We need the piece that hinges one sprung wheel arm of a teaching rover to its sheet frame. 1,200 a year.

Datum: middle of the arm's pivot; x toward the wheel, y across, z up.

- Arm: 26 mm wide over its bushes, end radius 10, on a 10 mm pin. It swings from 37° to 14° below level.
- Shock: 26 mm wide eye on a 6 mm pin at x 29.2, z 26.9. It hangs between 45° and 20° below level.
- Frame: floor at z -16.8, ending at x -12, with 9 mm holes at x -23, y ±11. Walls at y 20 and -20.5, with 5.5 mm holes at x 44, z 41. A slotted 0.5 mm shim round the screw fills the gap at y -20.5.
- Motor lead: M16 x 1.5 gland entering from the frame side at z 19.
- Room: x from -32, z up to 51. The end wall slopes from x 12, z -19 to x 65, z 47.

A sill can twist it by 135 N m about z. Keep splash out of the frame.

The twist and the two parallel pins call for one stiff block, so I mill it from 6061-T6 and anodise it. Both pin bores are reamed in line before the pocket is cut.

The pocket is 26.2 wide, 0.2 more than the arm and the shock's eye. It is open below and toward the wheel, where both swing. A roof and a 16 mm back wall close it against splash.

The cheeks are 6.9 thick. Their middles stand 33 mm apart, so the twist puts 135 / 0.033 = 4.1 kN on each pivot bore. Over 10 x 6.4 mm that is 64 MPa, which 6061 carries easily.

The back wall also has the depth for two M8 threads, 17 deep, in the foot, and for the gland's thread above them. M5 threads in both cheeks tie the top to the walls. The front edge follows the end wall's slope, and the rear and lower edges have 2.5 mm chamfers.

The model, in build123d:

```python
"""Pivot fork. Carries the arm's pin and the shock's upper pin in a roofed pocket that shuts the tub's corner; the origin lies on the pivot."""

import math
from build123d import *

WHEELBASE = 452
TYRE_R = 80
BELLY = 126  # from the ground to the underside of the tub, which is the sheet frame
SIDES = (-1, 1)
PITCH = {3: 0.5, 4: 0.7, 5: 0.8, 8: 1.25}
GLAND_D = 16
SHEET = 2
LEAD_IN = 0.5
ARM_ANGLE = 37
ARM_L = 121
ARM_H = 20
ARM_Y = 131
EAR_Z = 23
EYE_PIN_D = 6
PIVOT_D = 10
PIVOT_SEAT = PIVOT_D - 0.02  # the bushes run on a pin h6, which is pressed into bores P7 and shut in by the tub
SHOCK_L = 115
SHOCK_ANGLE = 45
FORK_W, FORK_GAP, FORK_BACK, FORK_WALL, FORK_CHAMFER = 40, 26.2, -31, 16, 2.5
FORK_TOE, FORK_EDGE, FORK_ARCH_Z = 9, [(62, 47), (62, 50), (FORK_BACK, 50)], 32  # from the pivot
FORK_FOOT_SCREWS, FORK_FOOT_M, FORK_FOOT_TAP = [(FORK_BACK + FORK_WALL / 2, s * 11) for s in SIDES], 8, 17  # they keep the fork from turning when its wheel meets a step
FORK_WALL_SCREW = (44, 41)
FORK_CABLE_Z = 19
ARM_WAY = Vector(math.cos(math.radians(ARM_ANGLE)), 0, -math.sin(math.radians(ARM_ANGLE)))
ARM_UP = Vector(-ARM_WAY.Z, 0, ARM_WAY.X)
SHOCK_WAY = Vector(math.cos(math.radians(SHOCK_ANGLE)), 0, -math.sin(math.radians(SHOCK_ANGLE)))
PIVOT = Vector(WHEELBASE / 2, ARM_Y, TYRE_R) - ARM_WAY * ARM_L - ARM_UP * (ARM_H / 2)
LOWER_EYE = PIVOT + ARM_WAY * ARM_L + ARM_UP * EAR_Z
UPPER_EYE = LOWER_EYE - SHOCK_WAY * SHOCK_L
FORK_FOOT = BELLY + SHEET - PIVOT.Z


def tan(degrees):
    return math.tan(math.radians(degrees))


def outline(points, radius=0):
    """A polygon with rounded corners."""
    with BuildSketch() as sketch:
        with BuildLine():
            Polyline(*points, close=True)
        make_face()
        if radius:
            fillet(sketch.vertices(), radius)
    face = sketch.face()
    return face if face.normal_at().Z > 0 else -face


def turned(profile):
    """A body of revolution about z from (radius, z) points."""
    with BuildPart() as part:
        with BuildSketch(Plane.XZ):
            add(outline(profile))
        revolve(axis=Axis.Z)
    return part.part


def tap_drill_depth(size, depth):
    return depth + 3 * PITCH[size]


def tapped(size, depth):
    """The room of a blind tapped hole under z = 0, with the tap drill's point."""
    core, bottom = (size - PITCH[size]) / 2, -tap_drill_depth(size, depth)
    return turned([(0, 0), (size / 2, 0), (size / 2, -depth), (core, -depth), (core, bottom), (0, bottom - core * tan(31))])


def facing(point, way):
    """A place at the point with its z along the way."""
    return Plane(point, z_dir=way).location


FORK_EYE = (UPPER_EYE.X - PIVOT.X, UPPER_EYE.Z - PIVOT.Z)
FORK_SIDE = [(FORK_BACK, FORK_FOOT), (FORK_TOE, FORK_FOOT), *FORK_EDGE]

with BuildPart() as fork:
    with BuildSketch(Plane.XZ):
        add(outline(FORK_SIDE))
    extrude(amount=FORK_W / 2, both=True)
    chamfer(fork.faces().sort_by(Axis.Z)[0].edges().filter_by(Axis.X) + fork.faces().sort_by(Axis.X)[0].edges().filter_by(Axis.Z), FORK_CHAMFER)
    with BuildSketch(Plane.YZ.offset(FORK_BACK + FORK_WALL)):
        with Locations((0, (FORK_ARCH_Z + FORK_FOOT) / 2)):
            SlotCenterToCenter(FORK_ARCH_Z - FORK_FOOT, FORK_GAP, rotation=90)
    extrude(amount=ARM_L, mode=Mode.SUBTRACT)
    for (x, z), d in (((0, 0), PIVOT_SEAT), (FORK_EYE, EYE_PIN_D)):
        with Locations(*(facing((x, s * FORK_W / 2, z), (0, s, 0)) for s in SIDES)):
            CounterSinkHole(d / 2, d / 2 + LEAD_IN, FORK_W / 2, 90)
    with Locations(facing((FORK_WALL_SCREW[0], 0, FORK_WALL_SCREW[1]), (0, 1, 0))):
        Hole(5 / 2, FORK_W)
    with Locations(facing((FORK_BACK, 0, FORK_CABLE_Z), (-1, 0, 0))):
        Hole(GLAND_D / 2, FORK_WALL)
    with Locations(*(facing((x, y, FORK_FOOT), (0, 0, -1)) for x, y in FORK_FOOT_SCREWS)):
        add(tapped(FORK_FOOT_M, FORK_FOOT_TAP), mode=Mode.SUBTRACT)

result = fork.part
```
